This arm carries one powered leg of a walking trainer and slides sideways by 70 mm to suit the patient's hips. Take the adjusting screw's axis as datum. Bushes of 28 mm outside diameter, running on two 20 mm shafts, sit 34 mm above and below it; a nut with a 22 mm shank sits on it, held from the arm's inner face by two M4 screws 15 mm ahead and behind. The hip drive's plate, 60 mm wide, bolts to the outer face 195 mm ahead, with four M6 screws at ±19 mm fore and aft and ±11 mm in height, and two 5 mm dowels at ±11 mm in height. The arm leaves its cover, 112 mm high inside, through a slot 50 mm high that starts 41 mm ahead. The drive gives 105 N m at its peak and the leg weighs 28 kg with the patient's. We need 200 a year, for indoor use.

The arm is a cantilever with a sliding foot, so I mill it in one piece from 25 mm 6061 plate. All bores run along the thickness, which keeps them parallel and needs work from only two faces.

The foot is 40 mm wide and 106 mm high, inside the cover's 112. It leaves 6 mm beside each bush and 9 mm between bush and nut bores. The beam is 44 mm high to pass the 50 mm slot, and runs to 225 mm ahead so that it backs the drive plate's full width.

At the foot's front edge the moment is 105 + 275 N × 0.175 m = 153 N m. A 25 × 44 mm section has 8,067 mm³, which gives 19 MPa. The thickness is therefore set by the grip on the bushes and by the M6 holes, 17 mm deep, rather than by strength. The dowels fix the drive's angle, and 12 mm fillets blend the beam into the foot.

CAD program (build123d, mm):

```python
"""Hip arm, laid flat: origin on the adjusting screw's axis at the inner face, x to the rear, y along the height, z outward.

SHAFT_Y and HIP_Y are places in the whole machine; only the 195 between them counts here.
"""

from build123d import *

LEAD_IN = 0.5
SHAFT_Y = -125
SHAFT_Z = 34
ARM_T, ARM_H, ARM_FOOT = 25, 44, (40, 106)
SLIDE_SEAT = 28
NUT_SEAT = 22
NUT_SCREW_Y = 15
HIP_Y = -320
HIP_PLATE_W = 60
HIP_SCREWS, HIP_DOWELS = [(x, y) for x in (-19, 19) for y in (-11, 11)], [(0, -11), (0, 11)]


def top(z):
    return Plane.XY.offset(z)


def under(z):
    """A face that looks down; its y runs against the piece's."""
    return Plane((0, 0, z), (1, 0, 0), (0, 0, -1))


CENTRE = [(0, 0)]
DOWN = (Align.CENTER, Align.CENTER, Align.MAX)


def holes(face, points, d, depth, mouth=0):
    """Holes from a face into the piece being built; mouth is the width of a 45 degree lead-in or countersink."""
    with Locations(face), Locations(*points):
        Cylinder(d / 2, depth, align=DOWN, mode=Mode.SUBTRACT)
        if mouth:
            Cone(d / 2, d / 2 + mouth, mouth, align=DOWN, mode=Mode.SUBTRACT)


def outline(plane, points):
    """A closed sketch through (u, v) corners; a third number rounds that corner."""
    if sum(a[0] * b[1] - a[1] * b[0] for a, b in zip(points, points[1:] + points[:1])) < 0:
        points = points[::-1]
    with BuildSketch(plane) as sketch:
        Polygon(*[p[:2] for p in points], align=None)
        for u, v, r in (p for p in points if len(p) == 3):
            fillet(sketch.vertices().sort_by_distance((u, v, 0))[0], r)
    return sketch.sketch


def both_halves(points):
    """An outline's upper half, completed by its mirror image."""
    return points + [(p[0], -p[1], *p[2:]) for p in points[::-1]]


reach, (foot_w, foot_h) = HIP_Y - SHAFT_Y, ARM_FOOT
with BuildPart() as part:
    extrude(outline(Plane.XY, both_halves([(foot_w / 2, foot_h / 2, 16), (-foot_w / 2, foot_h / 2, 16), (-foot_w / 2, ARM_H / 2, 12), (reach - HIP_PLATE_W / 2, ARM_H / 2, 3)])), ARM_T)
    holes(top(ARM_T), [(0, -SHAFT_Z), (0, SHAFT_Z)], SLIDE_SEAT, ARM_T, LEAD_IN)
    holes(under(0), CENTRE, NUT_SEAT, ARM_T, LEAD_IN)
    holes(under(0), [(-NUT_SCREW_Y, 0), (NUT_SCREW_Y, 0)], 4, 13)
    holes(top(ARM_T), [(reach + x, y) for x, y in HIP_SCREWS], 6, 17)
    holes(top(ARM_T), [(reach + x, y) for x, y in HIP_DOWELS], 5, 12, LEAD_IN)

result = part.part
```
